A trolley under two ceiling rails carries a manipulator arm. Its welded frame has one long member under each rail; this is that member.

Measured from its middle, along the rail:
- Carriages pull on pairs of lugs welded to its top at ±270 mm, over its centre line. The worst pull is 5.7 kN down on one carriage, or 3.6 kN up.
- Cross members meet its inner side at ±155 mm (60 wide), where they bring in the arm's load, and at ±300 mm (100 wide). All are 60 mm high, with their tops level with this member.
- A hose clamp needs an M4 thread at −220 mm, at half height on the outer side of one of the two members.
- The outer cross members must land fully on it.
- Both ends will be closed by welded caps. The cap at −350 mm also carries a short welded arm with a counter roller at −410 mm, which runs against the rail's underside. The rail may press it down with up to 3.4 kN, the roller's rating.

Two per trolley, 120 a year. It works indoors and is painted with the frame.

Square hollow section suits this member: it is as high as the cross members, so the frame's top and underside are flush, and it resists the twist that a carriage off centre would cause. I take 60 × 60 × 3 in S355, sawn square to 700 mm. That length ends flush with the outer cross members, at 300 + 50 from the middle.

The carriages pull 115 mm outside the cross members that bring in the load: 5.7 kN × 115 mm = 656 N m, over 11.9 cm³, is 55 MPa. The counter roller bears 255 mm outside them, and bends the member most: 3.4 kN × 255 mm = 867 N m, or 73 MPa, about a fifth of the steel's 355 MPa yield. Shear over two 60 × 3 walls is 16 MPa. The local pull of the lugs on the 3 mm top wall is less certain and should be proof loaded.

The only machining is one M4 thread through the wall, 130 mm from one end. Both tubes get it, though only one uses it, so the shop makes and stocks a single piece.

The part in OpenSCAD (millimetres):

```openscad
// Side tube, along z from its end at -350 mm, so the brief's middle is at z = 350; y points up, and the clamp's thread is on the +x side.

$fn = 96;
eps = 0.01;

// EN 10219 hollow section
tube_w = 60;
tube_h = 60;
tube_wall = 3;
tow_x = -220;
frame_l = 700;
tow_hole_d = 4;

corner_radius = 1.5 * tube_wall;

module rounded_rectangle(w, h, r) {
    offset(r = r)
        square([w - 2 * r, h - 2 * r], center = true);
}

// A tube along z
module hollow_section(w, h, wall, length) {
    linear_extrude(height = length)
        difference() {
            rounded_rectangle(w, h, corner_radius);
            rounded_rectangle(w - 2 * wall, h - 2 * wall, corner_radius - wall);
        }
}

difference() {
    hollow_section(tube_w, tube_h, tube_wall, frame_l);

    translate([tube_w / 2 - tube_wall - eps, 0, frame_l / 2 + tow_x])
        rotate([0, 90, 0])
            cylinder(d = tow_hole_d, h = tube_wall + 2 * eps);
}
```
